The seat of a one-off test vehicle is a welded frame that tips up about two pivots at its rear. This is the piece between frame and pivot, one on each side.

- Seat frame: a 16 mm tube of 42CrMo4, 34.5 mm above the pivot's axis. The pivot holes of the two sides must share one axis.
- Pivot: a shoulder screw of 9.94 mm. Beside the bracket its shoulder leaves 13 mm, which also has to hold two 2 mm washers and some play.
- Load: the rear pivots carry half of a 130 kg rider, 640 N. Assume it all on one side.
- Motion: 102 degrees, by hand.
- Dry use; bare skin and clothing touch it.

Because the frame is 42CrMo4 tube, the link is cut from plate of the same steel and TIG-welded to it. This steel hardens and can crack beside a cold weld, so the joint is preheated to 200 to 300 C, and the frame is stress relieved at 600 C before the pivot holes are reamed. The link is plated with the frame afterwards.

Of the 13 mm on the shoulder, washers take 4. An 8 mm plate leaves 1 mm in all for what the weld draws. At 640 N the hole sees 640 / (10 x 8) = 8 MPa, so fit and welding set the thickness, not strength.

The outline is 20 mm wide, with a round end about the pivot that leaves nearly 5 mm of steel beside the hole. The other end is a saddle of 8.2 mm radius. It leaves 0.2 mm round the tube for the weld, so it does not set the height: the jig holds tube and pivot hole 34.5 mm apart. The hole finishes at 10.15 mm, reamed through both links together, so the seat turns freely.

Skin and clothing touch the outline, and a plate cut square would meet them with sharp edges. Outside the saddle they are therefore chamfered by 0.5 mm, before the link is welded and plated. The saddle's own edges stay square for the weld.

The model, in build123d:

```python
"""Seat link. The pivot's axis is y; x runs up to the seat's tube."""

from collections import namedtuple
from build123d import *

YN = (0, -1, 0)
LEAD_IN = 0.4
LOOP_D = 16
WELD_GAP = 0.2
SEAT_Z = 479.5
SEAT_PIVOT = (0, 445)
LINK_W = 20
LINK_T = 8
LINK_PIN = 10
EDGE_BREAK = 0.5  # skin and clothing touch the outline
Bore = namedtuple("Bore", "at along d depth kind blind sink pitch", defaults=[0])


def reamed(at, along, d, depth, blind=False):
    return Bore(at, along, d, depth, "ream", blind, d + 2 * LEAD_IN)


LOW = (Align.CENTER, Align.CENTER, Align.MIN)


def drill(holes):
    """Cuts holes; a blind thread is drilled three pitches deeper, and like a blind dowel hole it ends in the drill's point."""
    for h in holes:
        with Locations(Plane(h.at, z_dir=h.along)):
            Cylinder(h.d / 2, h.depth, align=LOW, mode=Mode.SUBTRACT)
            if h.kind == "tap" and h.blind:
                Cylinder((h.d - h.pitch) / 2, h.depth + 3 * h.pitch, align=LOW, mode=Mode.SUBTRACT)
            if h.kind != "drill" and h.blind:
                with Locations((0, 0, h.depth + 3 * h.pitch)):
                    Cone((h.d - h.pitch) / 2, 0, 0.3 * (h.d - h.pitch), align=LOW, mode=Mode.SUBTRACT)
            if h.sink:
                Cone(h.sink / 2, h.d / 2, (h.sink - h.d) / 2, align=LOW, mode=Mode.SUBTRACT)


def on_y(y):
    """Sketch in x and z; extrudes toward -y."""
    return Plane.XZ.offset(-y)


def link_holes(thickness):
    return [reamed((0, thickness / 2, 0), YN, LINK_PIN + 0.15, thickness)]


length = SEAT_Z - SEAT_PIVOT[1]
thickness = LINK_T
eye = 0

with BuildPart() as part:
    with BuildSketch(on_y(0)):
        Circle(LINK_W / 2)
        Rectangle(length - 1, LINK_W, align=(Align.MIN, Align.CENTER))
        with Locations((length, 0)):
            if eye:
                Circle(eye / 2)
    extrude(amount=thickness / 2, both=True)
    sharp = part.edges()  # both faces' outlines, and the two corners beside the tube
    chamfer(sharp.group_by(Axis.Y)[0] + sharp.group_by(Axis.Y)[-1] + sharp.filter_by(Axis.Y).group_by(Axis.X)[-1], EDGE_BREAK)
    with BuildSketch(on_y(0)):  # the saddle is cut after the chamfer, so its edges stay square for the weld
        with Locations((length, 0)):
            Circle(LOOP_D / 2 + WELD_GAP)
    extrude(amount=thickness, both=True, mode=Mode.SUBTRACT)
    drill(link_holes(thickness))

result = part.part
```
